The last gear of a mixer drive turns the spindle at 350 rpm and must pass 25 N m to it when the propeller jams, in either direction. It meshes with a 17-tooth left-hand helical pinion (normal module 1.25, helix 20°, pressure angle 20°) on an axis 42.57 mm away, whose 20 mm face lies 10 to 30 mm from the inner ring of the spindle's upper bearing (33.6 mm outside diameter). The spindle offers a 19.98 mm seat with a 6 × 6 × 18 mm key, centred 14 mm from that ring with its top 12.5 mm from the axis, and a nut and washer clamp the gear against the ring from 28 mm away; the housing's bore round it is 71 mm, fluid grease covers the mesh, and 1,500 are built yearly.

The centre distance fits 64 teeth of this size, so the 17-tooth pinion needs 47 here, right-handed. The tip diameter is 65 mm, 3 mm clear of the housing all round.

The teeth are 16 mm wide, 2 mm inside the pinion's face at each end. A 32 mm hub, 12 mm long, reaches to the bearing's inner ring and stays inside its 33.6 mm edge. It saves a loose spacer and gives the 18 mm key its full length. In a jam the key carries 25 / 0.010 = 2.5 kN. On its 12 mm straight part, 2.5 mm high, that is 83 MPa.

The keyway is 6.06 mm wide and reaches 12.8 mm from the axis, 0.3 mm over the key, which leaves 2.8 mm of hub at its corners.

Gear and hub are turned in one piece from 16MnCr5, then broached, hobbed, case hardened for the teeth and ground.

The part in CadQuery (millimetres):

```python
"""Output gear. z runs along the spindle's axis toward the upper bearing, whose inner ring begins at z = 102."""

from math import acos, cos, degrees, pi, radians, sin, sqrt, tan
import cadquery as cq

MODULE, HELIX, PRESSURE_ANGLE, BACKLASH = 1.25, 20, 20, 0.08
OUTPUT_TEETH = 47
FACE_MODULE = MODULE / cos(radians(HELIX))
UPPER_Z = 102
KEY_PLAY = 0.06
EDGE = 0.5
OUTPUT_FACE = (74, 90)
OUTPUT_SEAT = 20
OUTPUT_KEY = (6, 18, 6.5)
OUTPUT_KEYWAY = 12.8
SPINDLE_END = 298
SPINDLE_D = 32


def polar(r, angle):
    return r * cos(radians(angle)), r * sin(radians(angle))


def rod(d, start, end):
    return cq.Workplane("XY", origin=(0, 0, start)).circle(d / 2).extrude(end - start)


def keyed_bore(part, d, width, height):
    bored = part.cut(rod(d, 0, SPINDLE_END))
    bored = bored.edges("%CIRCLE").edges(cq.selectors.RadiusNthSelector(0)).chamfer(EDGE)
    keyway = cq.Workplane("XY").box(height, width, 2 * SPINDLE_END, centered=(False, True, True))
    return bored.cut(keyway)


def lead(teeth):
    return pi * FACE_MODULE * teeth / tan(radians(HELIX))


def helical(teeth, face, hand):
    """Involute teeth, right-handed for hand = 1; a tooth stands on +x in the middle of the face."""
    r, width = FACE_MODULE * teeth / 2, face[1] - face[0]
    base = r / sqrt(1 + (tan(radians(PRESSURE_ANGLE)) / cos(radians(HELIX))) ** 2)
    root, tip, twist = r - 1.25 * MODULE, r + MODULE, hand * 360 * width / lead(teeth)

    def involute(at):
        angle = acos(min(base / at, 1))
        return degrees(tan(angle) - angle)

    half = 90 / teeth - degrees(BACKLASH / 2 / r) + involute(r)
    flank = [(at, half - involute(at)) for at in (root + (tip - root) * k / 5 for k in range(6))]
    pitch, start = 360 / teeth, -twist / 2
    outline = cq.Workplane("XY", origin=(0, 0, face[0])).moveTo(*polar(root, start - flank[0][1]))
    for i in range(teeth):
        mid = start + i * pitch
        outline = (
            outline
            .spline([polar(at, mid - a) for at, a in flank[1:]], includeCurrent=True)
            .threePointArc(polar(tip, mid), polar(tip, mid + flank[-1][1]))
            .spline([polar(at, mid + a) for at, a in flank[-2::-1]], includeCurrent=True)
            .threePointArc(polar(root, mid + pitch / 2), polar(root, mid + pitch - flank[0][1]))
        )
    return outline.close().twistExtrude(width, twist)


gear = helical(OUTPUT_TEETH, OUTPUT_FACE, 1).union(rod(SPINDLE_D, OUTPUT_FACE[1], UPPER_Z))
result = keyed_bore(gear, OUTPUT_SEAT, OUTPUT_KEY[0] + KEY_PLAY, OUTPUT_KEYWAY)
```
